- Anchors the lower end of a pleated bellows that closes the slot of a lifting column. One is fixed to the deck, one to the top of the moving gauge block.
- Bellows: ends in a flat flap, 70 mm wide and 12 mm deep, held by double-sided tape over the whole area. A worn bellows is peeled off and replaced.
- Deck and block: each has two M3 threads, 7 mm deep, 30 mm apart and centred under the flap.
- Guides on both sides leave a channel 72 mm wide and 14 mm deep.
- Height is scarce: with the lift at the top, 46 mm remains between block and cap for this part, the folded bellows and an 8 mm bar above it.
- Load: only the pull of the folding fabric.
- Splashed with water and alcohol.
- 200 a year.

Tape holds only on a flat face, and the screws lie right under the flap. That calls for a thin, flat strip with sunk heads: 6061 flat bar, 12 × 3 mm, sawn to 70 mm, drilled in a jig and black anodised against the splashes.

- **Size:** 70 × 12 mm backs the whole flap and leaves 1 mm to the guides on every side.
- **Thickness:** 3 mm. The countersink for M3 takes 1.7 mm and leaves 1.3 mm of straight hole under the head. Every further millimetre would come off the folded bellows, which has 46 − 8 − 3 = 35 mm at the top of the lift.
- **Holes:** 3.4 mm, countersunk to 6.8 mm at 90°, 30 mm apart. The heads end just below the surface, so the tape lies over them without a bump.
- **Separate strip:** the fabric needs no screw holes, which could tear, and a new bellows goes on while the strip stays in place.

The model, in OpenSCAD:

```openscad
// Bellows strip.

$fn = 96;

CLEARANCE_M3 = 3.4;
COUNTERSINK_D = 6.8;
BELLOWS_SCREW_SPAN = 30;
BELLOWS_W = 70;
BELLOWS_DEEP = 12;
STRIP_T = 3;
eps = 0.01;

// Through hole with a 90 degree countersink, going down from z = 0.
module countersink_hole(d, sink_d, depth) {
    r = d / 2;
    sink_r = sink_d / 2;
    rotate_extrude()
        polygon([
            [0, -depth - eps],
            [r, -depth - eps],
            [r, r - sink_r],
            [sink_r + eps, eps],
            [0, eps]
        ]);
}

difference() {
    translate([-BELLOWS_W / 2, -BELLOWS_DEEP / 2, 0])
        cube([BELLOWS_W, BELLOWS_DEEP, STRIP_T]);
    for (i = [-1, 1])
        translate([i * BELLOWS_SCREW_SPAN / 2, 0, STRIP_T])
            countersink_hole(CLEARANCE_M3, COUNTERSINK_D, STRIP_T);
}
```
